When a small pilot valve opens, air pushes this piston, which shifts the main spool of a pneumatic valve.

Requirements:
- Cylinder: 18 mm bore in aluminium, 12.5 mm deep. The space behind the piston is joined to the main valve's exhaust.
- Spool: aluminium tip 4.08 mm across and 5 mm long, behind it a shoulder 6 mm across. The piston must stay on the tip without another fastener.
- At rest the tip's end touches the cylinder's floor. The stroke away from the floor is 7 mm, and the piston's seal must stay inside the bore.
- Seal: one 15 x 1.5 mm O-ring, greased.
- Force needed: 88 N at 6 bar. Air may reach 8 bar.
- 0 to 60 °C; 3,000 a year.

The bore gives 254 mm² x 0.6 MPa = 153 N at 6 bar, well over the 88 N needed. At 8 bar the piston presses on the spool's shoulder with 204 N, about 13 MPa, which acetal carries. Acetal also runs on the aluminium bore without scoring it.

The shape is one small ring, so it is turned, reamed and parted off bar, with no mould to pay for.

It is 17.8 mm across, 0.1 mm clear all round, and 4.5 mm thick. On the 5 mm tip that leaves 0.5 mm free at the end, so the metal tip meets the floor and air can reach the whole face. After 7 mm of stroke the piston is still inside the bore.

The 4 mm hole is 0.08 mm tight on the tip. Pilot air pushes the piston further onto its shoulder, but spent air behind it pushes it off, and there the fit alone holds it. With the acetal relaxed to about 1,000 MPa the fit presses with some 14 MPa on 57 mm², which at a friction of 0.15 holds about 115 N. On the 226 mm² of the piston's back that is 5 bar, enough while the exhaust is free. If a clogged exhaust pushed harder, the floor would stop the piston flush with the tip's end, still on the tip but without its gap for the air. The groove lies at mid-thickness, 2 mm wide and 15.3 mm at its root, squeezing the O-ring by 10 %.

CAD program (OpenSCAD, mm):

```openscad
// Pilot piston.

$fn = 96;

eps = 0.01;

spool_tip = 4;
pilot_bore = 18;
pilot_piston = [17.8, 4.5];
pilot_groove = [15.3, 1.25, 2]; // root diameter, start, width


module groove(root, start, width, outside) {
    translate([0, 0, start])
        difference() {
            cylinder(r = outside, h = width);
            translate([0, 0, -eps])
                cylinder(d = root, h = width + 2 * eps);
        }
}


module ring(bore, outside, length) {
    difference() {
        cylinder(d = outside, h = length);
        translate([0, 0, -eps])
            cylinder(d = bore, h = length + 2 * eps);
    }
}


difference() {
    ring(spool_tip, pilot_piston[0], pilot_piston[1]);
    groove(pilot_groove[0], pilot_groove[1], pilot_groove[2], pilot_bore);
}
```
